We need the short arm that holds a mower's running gear out from its welded steel frame. Take the frame member's outer face as zero. The member that carries the wheels has its inner face at 70 mm and its centreline at 85 mm. The two faces are parallel, and both members are 30 mm square tubes with walls of 2 to 2.5 mm.

The worst load is 2.9 kN, straight down at 85 mm, when the track pulls at its peak. The arm works in wet grass and mud, and is coated together with the frame. Each machine takes eight, so plan for 1,200 a year.

The arm bridges 70 mm between two flat tube faces and mainly has to resist bending. At the frame's face the moment is 2.9 kN × 85 mm = 247 N m.

I use the neighbours' own section, 30 × 30 mm with 2.5 mm walls. Its section modulus is about 2,170 mm³, so the stress is 114 MPa, which suits S235. That also saves stocking another tube.

The piece is sawn square to 70 mm, with no further shaping. Welding closes both ends, so a 4 mm hole in the middle of the lower wall lets hot air out during welding and coating. It goes through that wall only. The corners keep the tube's 4 mm outer radius.

The part in FreeCAD (millimetres):

```python
"""Outrigger."""

import FreeCAD as App
import Part
from FreeCAD import Vector

TRACK_Y = 465
TUBE, WALL, TUBE_R = 30, 2.5, 4
VENT_D = 4  # in closed tubes
RAIL_Y = 365
RAIL_OUT = RAIL_Y + TUBE / 2
OUTRIGGER_L = TRACK_Y - TUBE / 2 - RAIL_OUT


def rounded_bar(size, length, radius):
    """A square bar along y with rounded long edges."""
    bar = Part.makeBox(size, length, size, Vector(-size / 2, 0, -size / 2))
    long_edges = [e for e in bar.Edges if e.BoundBox.YLength > length / 2]
    return bar.makeFillet(radius, long_edges)


def square_tube(length, size=TUBE, wall=WALL):
    outside = rounded_bar(size, length, TUBE_R)
    inside = rounded_bar(size - 2 * wall, length, TUBE_R - wall)
    return outside.cut(inside)


length = OUTRIGGER_L

vent = Part.makeCylinder(VENT_D / 2, 2 * WALL, Vector(0, length / 2, -TUBE / 2), Vector(0, 0, 1))

result = square_tube(length).cut(vent)
Part.show(result)
```
